People push a greenhouse robot by a welded hoop at each end. This part is the long upright on the hoop's right side. Places are (x, y, z) in mm: right and along from the robot's centre, up from the floor.

1. The tube below it runs from (268, −588, 364) to (286, −563, 588).
2. The tube above it runs from (246, −696, 935) to (125, −748, 1,071), where the level top bar starts.
3. Both neighbours are 30 mm wide and 42 mm deep along the robot, with corners of 7 mm. Their outer faces must run on smoothly.
4. A 400 N push along the robot at the top bar is shared by the hoop's two sides.
5. Bare hands, damp air and disinfectant touch it.
6. The yearly need is 100. We have no bending tools for such a section.

The centre line between the two given corners is 374 mm long. Without bending tools the hoop changes direction at welded mitres, so this is a straight tube with an angled cut at each end.

Each cut halves the angle between neighbours, so that the two sections match: 29° at the bottom gives a cut of about 15°, and 34° at the top gives 17°. The tube must be turned correctly about its length before sawing, because the two cuts lie in different planes.

It takes the neighbours' 30 × 42 mm section, with the 42 mm along the push. At its lower end, 200 N at 483 mm gives 97 N m. With a 2 mm wall that is about 35 MPa, well within 304, and the wall is still thick enough to weld easily.

Stainless steel stands hands and disinfectant without paint. The hoop is brushed after welding, which also evens out the joints.

CAD program (CadQuery, mm):

```python
"""Right hoop riser, drawn in its own frame: the origin is the lower corner (286, -563, 588), z runs up the tube's centre line, and y is the 42 mm depth."""

import math
import cadquery as cq


def polar(radius, angle, centre=(0, 0)):
    return (centre[0] + radius * math.cos(math.radians(angle)), centre[1] + radius * math.sin(math.radians(angle)))


HOOP_SECTION = (30, 42, 2, 7)  # across, along the vehicle, wall, corner radius
HOOP_FOOT, HOOP_KINK = (268, -588, 364), (286, -563, 588)
HOOP_LEAN = 21
HOOP_SHOULDER, HOOP_TOP = (246, 372), (125, 517)  # x, and the distance from the kink up the leaning plane


def hoop_corners():
    """From the right foot to the left end of the top bar."""
    up = cq.Vector(0, *polar(1, 90 + HOOP_LEAN))
    kink = cq.Vector(0, *HOOP_KINK[1:])
    return [
        cq.Vector(*HOOP_FOOT),
        cq.Vector(*HOOP_KINK),
        *[kink + up * rise + cq.Vector(x, 0, 0) for x, rise in (HOOP_SHOULDER, HOOP_TOP, (-HOOP_TOP[0], HOOP_TOP[1]))],
    ]


def make_right_hoop_riser():
    corners = hoop_corners()
    ways = [(b - a).normalized() for a, b in zip(corners, corners[1:])]
    across = cq.Vector(0, *polar(1, HOOP_LEAN))
    own = cq.Plane(corners[1], xDir=across.cross(ways[1]), normal=ways[1])
    ends = [ways[0] + ways[1], ways[1] + ways[2]]
    ends = [cq.Vector(e.dot(own.xDir), e.dot(own.yDir), e.dot(own.zDir)) for e in ends]
    length, (w, h, wall, r) = (corners[2] - corners[1]).Length, HOOP_SECTION

    blank = cq.Workplane("XY", origin=(0, 0, -30))
    bore = blank.rect(w - 2 * wall, h - 2 * wall).extrude(length + 60).edges("|Z").fillet(r - wall)
    tube = blank.rect(w, h).extrude(length + 60).edges("|Z").fillet(r).cut(bore)

    below = cq.Workplane(cq.Plane((0, 0, 0), normal=ends[0])).rect(200, 200).extrude(-100)
    above = cq.Workplane(cq.Plane((0, 0, length), normal=ends[1])).rect(200, 200).extrude(100)
    return tube.cut(below).cut(above)


result = make_right_hoop_riser()
```
